Design the piece that passes a screw's push to the top of a coil spring. The spring presses a vehicle's drive wheel to the floor.

Datum: the spring's upper face when fitted.

- Spring: 28 mm outside, 22 mm inside, ground end. It presses with 75 to 193 N as the wheel moves, and its lower end tilts by 2.5° and shifts 3 mm along the vehicle each way.
- An M8 set screw comes down on the axis from a fixed beam. Its flat tip ends 11 mm below the datum.
- The beam's underside is 23 mm above the datum. At assembly the spring stands free, 18 mm higher, and the beam must go on without touching the retainer.
- Inside the spring, a steel tongue comes up to 29 mm below the datum at full swing.
- Nothing else holds the retainer, so it must not tip.
- Dusty halls. 400 a year.

The screw tip lies below the spring's face, and that settles the form: a plug that hangs inside the spring. The force enters 11 mm below the face that carries it, so the retainer hangs steady instead of balancing on a point.

A 28 mm flange covers the spring's end. With the spring free, 5 mm remain under the beam, so a 3 mm flange leaves 2. Below it a 21.4 mm spigot, 4 mm long, centres the 22 mm coil. From there the plug tapers to 15 mm, which keeps it off the coils as the spring tilts and shifts. It ends 15 mm down, 14 mm short of the tongue.

The hole is 8.5 mm wide and 14 mm deep from the top, with a flat floor for the screw and 4 mm of steel under it.

It is turned from free-cutting steel, parted off, then held by the spigot for drilling. A flat-ended drill or an end mill finishes the hole, as a common drill would leave a cone under the screw. Tumbling removes burrs and blackening slows rust.

The part in CadQuery (millimetres):

```python
"""Spring retainer. z = 0 is the face on the spring. The preload screw bears on the floor of its hole, below that face, so it hangs steady."""

import cadquery as cq

LEAD = 0.5  # lead-in chamfer
RETAINER_FLANGE, RETAINER_SPIGOT, RETAINER_NOSE, RETAINER_HOLE = (28, 3), (21.4, 4), (15, 15), (8.5, 14)  # diameters and lengths


def half_section(*points):
    """The sketch of a turned piece, from (radius, z) points."""
    return cq.Workplane("XZ").polyline(points).close()


(rim, top), (spigot, neck), (nose, drop) = ((d / 2, length) for d, length in (RETAINER_FLANGE, RETAINER_SPIGOT, RETAINER_NOSE))
retainer = (
    half_section((0, -drop), (nose, -drop), (spigot, -neck), (spigot, 0), (rim, 0), (rim, top), (0, top))
    .revolve(360, (0, 0, 0), (0, 1, 0))
    .faces(">Z")
    .workplane(origin=(0, 0, top))
    .hole(*RETAINER_HOLE)
    .faces(">Z")
    .edges()
    .chamfer(LEAD)
)

result = retainer
```
